The leg rest of a treatment chair hangs from the seat on two hinge ears, one welded to the outer face of each side rail. The hinge axis lies 14 mm below the cushion board's underside and 42 mm behind the end of the rail, which is 20 mm deep and touches the board. The hinge is a 12 mm pin in a flanged bush, 14 mm outside, with a 6 mm seat. A fixed seat bracket stands just inside the ear, its middle 7.5 mm from the ear's on one side of the chair and 9.5 mm on the other.

The rest swings through 81°. If someone of 150 kg sits on it while raised, each ear takes about 2.9 kN along the rail and 1.0 kN upright. Frames are welded by hand, indoor use, 2,000 ears a year.

The bush needs a 6 mm seat, and 6 mm structural steel plate gives exactly that. The ear is laser-cut and its 14 mm hole is reamed after welding, so that both hinges line up despite the heat. The program draws the ear as the laser cuts it, with a 13.5 mm hole, because one cut at 14 mm would leave nothing for the reamer.

Round the hole the radius is 12.5 mm, leaving 5.5 mm of steel after reaming. Its top stays 1.5 mm below the board, so the eye never touches the cushion.

From the eye the plate deepens to about 29 mm where the rail begins. There the upright load bends it with 1.0 kN x 42 mm = 42 Nm, or 50 MPa, and the pull along the rail adds 17 MPa. The bracket holds the pin from one side only, so the pull also bends the ear sideways. If the ear takes all of that, it is 2.9 kN x 9.5 mm = 27.6 Nm on 29 x 6²/6 = 174 mm³, or 158 MPa. Together that makes 225 MPa at the rail's end. The eye is bent sideways just as hard, with only 2 x 5.5 = 11 mm of steel beside the hole: 27.6 Nm on 11 x 6²/6 = 66 mm³ is 418 MPa, and the pull adds 2.9 kN on 66 mm², or 44 MPa. At those 462 MPa S355 would yield, so the plate must be S700MC, which yields at 700 MPa and can be laser-cut and welded too. The plate then tapers to 16 mm and lies along the rail for 68 mm. Its top edge stops 2 mm below the rail's top, which leaves the rail's rounded corner for a weld. Below, the ear hangs past the rail for most of that length, and the weld runs in the corner under the rail. The ear is flat, so the same part fits left and right.

CAD program (OpenSCAD, mm):

```openscad
// Leg ear. x runs along the rail from the hinge axis, and the rail begins at x = 42; z = 0 is the underside of the cushion board.

$fn = 96;

PLATE = 6;
HINGE_BUSH = 14;
REAMING = 0.5;  // left in the laser-cut hole, which is reamed to HINGE_BUSH after welding
LEG_RISE = 14;

// The area inside a belt that runs round circles [x, y, radius]; a radius of 0 makes a sharp corner.
module outline(nodes) {
    hull() {
        polygon([for (n = nodes) [n[0], n[1]]]);
        for (n = nodes)
            if (n[2] > 0)
                translate([n[0], n[1]]) circle(r = n[2]);
    }
}

thick = PLATE;
nodes = [[0, -LEG_RISE, 12.5], [50, -24, 8], [110, -18, 0], [110, -2, 0]];
holes = [[0, -LEG_RISE, HINGE_BUSH - REAMING]];

rotate([90, 0, 0])
    linear_extrude(height = thick, center = true)
        difference() {
            outline(nodes);
            for (h = holes)
                translate([h[0], h[1]]) circle(d = h[2]);
        }
```
